Please design the fixed axle of a hub motor wheel, held at one end by a vehicle's clamp. Depths run from the tyre's middle plane, minus toward the clamp.

- Clamp: from -80 to -120, 16 mm round, 13.5 over a flat on top. Its flat jaw is relieved for the first 3 mm.
- Inner bearing: 17 bore, from -41 to -31, held against a shoulder at -31 by a DIN 471 ring. A 17 mm shaft seal runs between -50 and -42.
- Outer bearing: 15 bore, from 7 to 18, with a wave washer 0.9 high under it.
- Stator hub: 20 bore, pressed on from the outer end, from -10 to 5.
- A 6.5 mm cable enters at the clamped end. Its cores leave upward between -31 and -10.

The tyre pushes up with 1,000 N at depth 0, and three times that in knocks, which must not bend the axle for good. The motor's torque is 15 N m. The wheel runs in rain. We need 50,000 a year.

Bending at the clamp decides the steel. At -83, where the flat jaw begins, the moment is 1,000 N × 83 mm = 83 N m, and the section has lost a flat and a cable bore. It carries 294 MPa, or about 880 in a knock, so I take 42CrMo4, tempered to 40 HRC for a yield of about 1,100 MPa. The flat ends in a 3 mm radius.

The axle is turned from bar, with the flat and window milled, then hardened and ground. Each seat is a step that its part reaches from its own end. A 22 mm collar between them gives the inner bearing and the hub their shoulders. The hub seat is 0.02 mm tight to centre the stator, and a knurl put on in turning carries the torque. A plain seat would hold about 24 N m cold, at a friction of 0.1. With both parts 80 K warmer, an aluminium hub grows 0.016 mm more than the steel, and the 0.004 mm left holds about 5 of the 15 N m. So the knurl's 60 ridges, 20.2 mm over their points, run from -9 to 0 and bite 0.1 mm into the bore. The torque is 1,500 N at the seat's radius, on 60 × 0.1 × 9 = 54 mm² of flank: 28 MPa, which cast aluminium bears easily. The seat's outer end stays plain, and is ground, to centre the hub.

The bore is 8.5 mm, 1 mm clear round the cable, and ends inside a window 17 long and 9 wide. The window's floor lies 3.5 mm below the axis, which gives the cores room to bend. The price is a wall of 1.25 mm between bore and flat.

The part in FreeCAD (millimetres):

```python
"""Axle, drawn along Z: z is the depth from the tyre's middle plane, minus toward the clamp, and +Y is the top."""

import math
import FreeCAD as App
import Part
from FreeCAD import Vector

LEAD_IN = 0.5
FACE_BEARING = (15, 35, 11, 21.4, 5.6)  # 6202-2RS: bore, outside, width, inner ring, ball
COVER_BEARING = (17, 35, 10, 22.8, 4.8)  # 6003-2RS
JOURNAL_PLAY = 0.012  # the middle of g6: the inner rings slide on
FACE_BEARING_Z = 7  # lower faces
COVER_BEARING_Z = -41
COLLAR_Z = COVER_BEARING_Z + COVER_BEARING[2]
WASHER_H = 0.9
CIRCLIP_GROOVE_D, CIRCLIP_GROOVE_W, CIRCLIP_T = 16.2, 1.1, 1  # DIN 471 17 x 1
CLIP_PLAY = 0.05  # the inner bearing's inner ring lies between the collar and the circlip, with 0.01 to 0.27 to spare
CIRCLIP_WALL_Z = COVER_BEARING_Z - CIRCLIP_T - CLIP_PLAY  # the groove wall that the circlip bears on
AXLE_END_Z = -122
AXLE_STEP_Z = -77
CLAMP_D, CLAMP_FLAT = 16, 13.5  # the hoverboard clamp's standard: 16 round, 13.5 over the flat
FLAT_Z = -80
FLAT_ROOT_R = 3
AXLE_TIP_Z = 18.5
COVER_JOURNAL_D, FACE_JOURNAL_D = COVER_BEARING[0] - JOURNAL_PLAY, FACE_BEARING[0] - JOURNAL_PLAY
COLLAR_D = 22
HUB_BORE_D = 20
HUB_SEAT_D = HUB_BORE_D + 0.02  # the plain end centres the stator hub, the knurl carries the torque
HUB_KNURL_Z = (-9, 0)
HUB_KNURL_D, HUB_KNURL_RIDGES = 20.2, 60  # over the ridges' points, which bite 0.1 into the hub's bore
CABLE_BORE_D, CABLE_BORE_DEPTH = 8.5, 100
WINDOW_Z, WINDOW_L, WINDOW_W, WINDOW_FLOOR = -20.5, 17, 9, -3.5  # where the cores leave the bore
WINDOW_FLOOR_R = 0.5
HUB_Z = (-10, 5)


def tan(degrees):
    return math.tan(math.radians(degrees))


def section(points):
    """A half section through (radius, z) points, to revolve about Z."""
    corners = [Vector(r, 0, z) for r, z in points]
    return Part.Face(Part.makePolygon(corners + corners[:1]))


def axle_outline():
    """The axle's turned outline, (radius, z) from the cable end to the tip."""
    clamp, journal, collar, seat, tip = CLAMP_D / 2, COVER_JOURNAL_D / 2, COLLAR_D / 2, HUB_SEAT_D / 2, FACE_JOURNAL_D / 2
    shoulder_z = FACE_BEARING_Z - WASHER_H
    return [
        (clamp - 1, AXLE_END_Z), (clamp, AXLE_END_Z + 1), (clamp, AXLE_STEP_Z - 1.5), (journal, AXLE_STEP_Z), (journal, COLLAR_Z),
        (collar - 0.3, COLLAR_Z), (collar, COLLAR_Z + 0.3), (collar, HUB_Z[0]), (seat, HUB_Z[0]), (seat, shoulder_z - 1), (seat - 0.3, shoulder_z),
        (tip, shoulder_z), (tip, AXLE_TIP_Z - 1), (tip - 0.6, AXLE_TIP_Z),
    ]


def knurl_outline():
    """The knurl's star outline; its valleys lie below the seat, so that only the ridges stand out."""
    crest, valley = HUB_KNURL_D / 2, HUB_KNURL_D / 2 * (1 - math.pi / HUB_KNURL_RIDGES)
    points = []
    for k in range(2 * HUB_KNURL_RIDGES):
        radius, angle = crest if k % 2 else valley, math.pi * k / HUB_KNURL_RIDGES
        points.append(Vector(radius * math.cos(angle), radius * math.sin(angle), HUB_KNURL_Z[0]))
    return Part.makePolygon(points + points[:1])


def window():
    """The pocket in the axle's collar, open toward +Y."""
    r = WINDOW_W / 2
    low, high = WINDOW_Z - WINDOW_L / 2 + r, WINDOW_Z + WINDOW_L / 2 - r
    a, b = Vector(-r, WINDOW_FLOOR, low), Vector(-r, WINDOW_FLOOR, high)
    c, d = Vector(r, WINDOW_FLOOR, high), Vector(r, WINDOW_FLOOR, low)
    slot = Part.Wire([
        Part.LineSegment(a, b).toShape(),
        Part.Arc(b, Vector(0, WINDOW_FLOOR, high + r), c).toShape(),
        Part.LineSegment(c, d).toShape(),
        Part.Arc(d, Vector(0, WINDOW_FLOOR, low - r), a).toShape(),
    ])
    pocket = Part.Face(slot).extrude(Vector(0, COLLAR_D, 0))
    floor_edges = [e for e in pocket.Edges if abs(e.CenterOfMass.y - WINDOW_FLOOR) < 1e-4]
    return pocket.makeFillet(WINDOW_FLOOR_R, floor_edges)


def clamp_flat():
    """The cutter for the clamp's flat, with a rounded root."""
    y, height = CLAMP_FLAT - CLAMP_D / 2, FLAT_Z - AXLE_END_Z + CLAMP_D
    block = Part.makeBox(2 * CLAMP_D, CLAMP_D, height, Vector(-CLAMP_D, y, FLAT_Z - height))
    root = [e for e in block.Edges if e.CenterOfMass.isEqual(Vector(0, y, FLAT_Z), 1e-4)]
    return block.makeFillet(FLAT_ROOT_R, root)


bore, bore_end = CABLE_BORE_D / 2, AXLE_END_Z + CABLE_BORE_DEPTH
profile = section([*axle_outline(), (0, AXLE_TIP_Z), (0, bore_end + bore * tan(20)), (bore, bore_end), (bore, AXLE_END_Z + LEAD_IN), (bore + LEAD_IN, AXLE_END_Z)])
axle = profile.revolve(Vector(0, 0, 0), Vector(0, 0, 1), 360)

knurl = Part.Face(knurl_outline()).extrude(Vector(0, 0, HUB_KNURL_Z[1] - HUB_KNURL_Z[0]))
axle = axle.fuse(knurl).removeSplitter()

groove_base = Vector(0, 0, CIRCLIP_WALL_Z)
groove = Part.makeCylinder(COLLAR_D / 2, CIRCLIP_GROOVE_W, groove_base)
groove = groove.cut(Part.makeCylinder(CIRCLIP_GROOVE_D / 2, CIRCLIP_GROOVE_W, groove_base))
axle = axle.cut(groove)

axle = axle.cut(clamp_flat())
axle = axle.cut(window())

result = axle.removeSplitter()
Part.show(result)
```
